This shaft carries a stepper motor's rotor and drives a belt pulley that needs 8 h7, 24 mm of length in front of the mounting face, and a flat 20 mm long and 7.5 mm across. Measured back from that face, 10 mm bore bearings lie at 3.1 to 11.1 mm and 42.2 to 50.2 mm; between them, two laminated cores up to 12.5 mm long, with 12.5 mm bores that have a flat 5.6 mm from the axis, sit on each side of a brittle ring magnet, 2 mm thick with a 14.2 mm bore, centred at 26.65 mm and glued with 0.05 mm on each face. The belt pulls with 60 N, 22 mm in front of the face, the torque is 0.82 N·m, the magnet's field must not pass from core to core through the shaft, the rotor runs in a 0.05 mm gap, and 30,000 shafts are made a year.

Ordinary steel would short the magnet between the two cores, so the shaft is non-magnetic stainless 303, which also turns well. Bending is worst at the step behind the 8 mm end: 32 × 60 × 24.8 / (π × 7.99³) = 30 MPa, which is low for this steel.

In the middle a collar, 14 mm across and 2.1 mm long, centres the magnet and stops both cores, so the press never squeezes the ring. The core seats are 12.54 mm, 0.02 mm tight on each side, and knurled to bite. A single flat along both seats fixes the cores' angle to each other.

The bearings stop on shoulders cut in the shaft itself, so their distance does not depend on the cores' length. Undercuts, 0.2 mm deep, let rings and cores seat square. Centre holes at both ends carry the shaft for grinding, and the finished rotor is ground on the same centres, which keeps it true in its narrow gap.

CAD program (build123d, mm):

```python
"""Shaft."""

from math import radians, tan
from build123d import *

FRONT_L = 11
STACK_FRONT = -FRONT_L
CHAMFER = 0.3
SPIGOT_H = 1.7
CORE_L = 12.5  # stacked to height: up to one sheet shorter, never longer
CORE_BORE, CORE_FLAT, CORE_GRIP = 12.5, 5.6, 0.02  # the bore's flat clocks the core; the shaft is this much larger on each side
MAGNET_T = 2
GLUE_T = 0.05
COLLAR_D, COLLAR_L = 14, MAGNET_T + 2 * GLUE_T  # the shaft's collar centres the magnet and stops both cores, so the press never loads the magnet
ROTOR_L, ROTOR_CLEAR = 2 * CORE_L + COLLAR_L, 0.4
ROTOR_FRONT = STACK_FRONT - SPIGOT_H - ROTOR_CLEAR
ROTOR_MID = ROTOR_FRONT - ROTOR_L / 2
ROTOR_REAR = ROTOR_FRONT - ROTOR_L
BEARING_W = 8
SHOULDER_D, SHOULDER_L = 12, 2  # the bearings stop on the shaft's shoulders, this far beyond the cores
FRONT_BEARING = ROTOR_FRONT + SHOULDER_L
REAR_BEARING = ROTOR_REAR - SHOULDER_L - BEARING_W
FRONT_SEAT_FLOOR = FRONT_BEARING + BEARING_W
SHAFT_D, SHAFT_OUT, SHAFT_CHAMFER = 7.99, 24, 0.5  # 8 h7
FLAT_L = 20
FLAT_ACROSS = 7.5
FLAT_RUNOUT_R = 1
CENTRE_D = 2.1  # 60 degree centre holes
JOURNAL_D = 10.005  # 10 k5
CORE_SEAT_D, SEAT_FLAT = CORE_BORE + 2 * CORE_GRIP, CORE_FLAT + CORE_GRIP  # the seat's straight knurl bites into the cores, and is drawn smooth
SHAFT_STEP, SHAFT_REAR, SEAT_LEAD = FRONT_SEAT_FLOOR + 0.3, REAR_BEARING - 0.5, 1.5
RELIEF_W, RELIEF_DEPTH = 1, 0.2  # at each shoulder and at both sides of the collar
OUTWARD = (Align.MIN, Align.CENTER)


def core_seat(shoulder, way):
    """From a journal over its shoulder and the core's lead-in to the collar; way is +1 at the front."""
    collar = ROTOR_MID + way * COLLAR_L / 2
    return [(JOURNAL_D / 2, shoulder), (SHOULDER_D / 2, shoulder), (CORE_SEAT_D / 2, shoulder - way * SEAT_LEAD), (CORE_SEAT_D / 2, collar), (COLLAR_D / 2, collar)]


REAR_SHOULDER = REAR_BEARING + BEARING_W
SHAFT_FRONT_PROFILE = [  # radius and z, from each end to the collar
    (SHAFT_D / 2 - SHAFT_CHAMFER, SHAFT_OUT), (SHAFT_D / 2, SHAFT_OUT - SHAFT_CHAMFER), (SHAFT_D / 2, SHAFT_STEP),
    (JOURNAL_D / 2 - CHAMFER, SHAFT_STEP), (JOURNAL_D / 2, SHAFT_STEP - CHAMFER), *core_seat(FRONT_BEARING, 1)]
SHAFT_REAR_PROFILE = [(JOURNAL_D / 2 - SHAFT_CHAMFER, SHAFT_REAR), (JOURNAL_D / 2, SHAFT_REAR + SHAFT_CHAMFER), *core_seat(REAR_SHOULDER, -1)]
FRONT_RELIEFS = [(JOURNAL_D / 2, FRONT_BEARING), (CORE_SEAT_D / 2, ROTOR_MID + COLLAR_L / 2)]  # the corners that are undercut
REAR_RELIEFS = [(JOURNAL_D / 2, REAR_SHOULDER), (CORE_SEAT_D / 2, ROTOR_MID - COLLAR_L / 2)]
CENTRE_DEPTH = CENTRE_D / 2 / tan(radians(30))

with BuildPart() as shaft:
    with BuildSketch(Plane.XZ):
        Polygon((0, SHAFT_OUT - CENTRE_DEPTH), (CENTRE_D / 2, SHAFT_OUT), *SHAFT_FRONT_PROFILE, *SHAFT_REAR_PROFILE[::-1],
                (CENTRE_D / 2, SHAFT_REAR), (0, SHAFT_REAR + CENTRE_DEPTH), align=None)
        for corners, side in ((FRONT_RELIEFS, Align.MIN), (REAR_RELIEFS, Align.MAX)):
            with Locations(*corners):
                Rectangle(2 * RELIEF_DEPTH, RELIEF_W, align=(Align.CENTER, side), mode=Mode.SUBTRACT)
    revolve(axis=Axis.Z)
    with BuildSketch(Plane.YZ):
        with Locations((FLAT_ACROSS - SHAFT_D / 2, SHAFT_OUT - FLAT_L - FLAT_RUNOUT_R)):  # the output flat runs out in the cutter's corner radius
            RectangleRounded(SHAFT_D, 2 * FLAT_L, FLAT_RUNOUT_R, align=(Align.MIN, Align.MIN))
        with Locations((SEAT_FLAT, ROTOR_MID)):  # one flat clocks both cores
            Rectangle(SHAFT_D, FRONT_BEARING - REAR_SHOULDER, align=OUTWARD)
    extrude(amount=SHAFT_D, both=True, mode=Mode.SUBTRACT)

result = shaft.part
```
